- Spreads the light of a status strip along a robot base's left side, lines the scan gap there, and gives access to the fuses.
- Datum: the steel side wall's outer face, the deck's top, and the middle one of three M4 nuts in the wall.
- Nuts: at 0 and ±270 along, 57 up.
- Light strip: 520 long, centred, 20 out, its top 4 up.
- Seven blade fuses: centred at +20 along and 34 up, over 125 x 19 mm. They stand 2.5 out of the wall.
- Fuse cover: two M4 screws 80 to each side of the fuses' centre.
- Room: the skirt's top edge is 11 up, from 46.5 to 68.5 out; a scanner stands 325 along on the negative side; the shell's rim hides everything above 53 up.
- Indoors, wiped clean.
- 100 a year.

The cover must pass light and close both the floor and the back of the gap. An L of 3 mm acrylic does this in one piece. It is cut by laser and bent hot along one line, with no mould, which suits 100 a year.

It is 674 mm long, so it runs past both ends of the strip. Its floor lies 13 mm above the deck, 9 mm over the strip, and reaches 63 mm out above the skirt. The back rises to 66 mm, behind the shell's rim, so its upper edge is out of sight.

The fuse window is 140 x 24 mm. It leaves 7.5 mm at the ends of the row and 2.5 mm above and below. Its lower edge is only 3 mm above the bend, in the band that the heater softens, and would bow if it were cut first. So the window is routed to a template after bending, and the opening stays flat. All screw holes are 5 mm for M4, with room for acrylic's thermal growth.

The part in CadQuery (millimetres):

```python
"""Left diffuser. A side diffuser with a window at the fuses.
x = 0 is the wall's outer face, and x points out of it. z = 0 is 160 below the deck's top. y = 0 is the cover's middle, 22 along from the middle nut."""

import cadquery as cq

DIFFUSER, DIFFUSER_Z, DIFFUSER_TOP, DIFFUSER_REACH, DIFFUSER_SCREW_Z = 3, 173, 226, 63, 217
SIDE_LIGHT = dict(length=674, middle=22, screws=(-270, 0, 270))
FUSE_X = -20
FUSE_Z = 194
FUSE_WINDOW = (140, 24, 4)
FUSE_COVER_SCREW = 80
BOTH = (1, -1)


def holes(places, diameter, depth):
    """Holes that go down from their places."""
    return cq.Workplane("YZ", origin=(DIFFUSER, 0, 0)).pushPoints(places).circle(diameter / 2).extrude(-depth)


DIFFUSER_PATH = [
    (0, DIFFUSER_TOP),
    (0, DIFFUSER_Z),
    (DIFFUSER_REACH, DIFFUSER_Z),
    (DIFFUSER_REACH, DIFFUSER_Z + DIFFUSER),
    (DIFFUSER, DIFFUSER_Z + DIFFUSER),
    (DIFFUSER, DIFFUSER_TOP),
]


def diffuser(light):
    """It lines the floor and the back of the scan gap, over the light strip."""
    outer_bend = cq.selectors.NearestToPointSelector((0, 0, DIFFUSER_Z))
    inner_bend = cq.selectors.NearestToPointSelector((DIFFUSER, 0, DIFFUSER_Z + DIFFUSER))
    return (
        cq.Workplane("XZ")
        .polyline(DIFFUSER_PATH)
        .close()
        .extrude(light["length"] / 2, both=True)
        # the bend's inner radius is one thickness
        .edges("|Y").edges(outer_bend).fillet(2 * DIFFUSER)
        .edges("|Y").edges(inner_bend).fillet(DIFFUSER)
        .cut(holes([(y - light["middle"], DIFFUSER_SCREW_Z) for y in light["screws"]], 5, DIFFUSER))
    )


def fuse_cover_screws():
    return [(window_y + side * FUSE_COVER_SCREW, FUSE_Z) for side in BOTH]


window_y = -FUSE_X - SIDE_LIGHT["middle"]
width, height, radius = FUSE_WINDOW
window = (
    cq.Workplane("YZ", origin=(0, window_y, FUSE_Z))
    .rect(width, height)
    .extrude(DIFFUSER)
    .edges("|X")
    .fillet(radius)
)
cover = diffuser(SIDE_LIGHT).cut(window).cut(holes(fuse_cover_screws(), 5, DIFFUSER))

result = cover
```
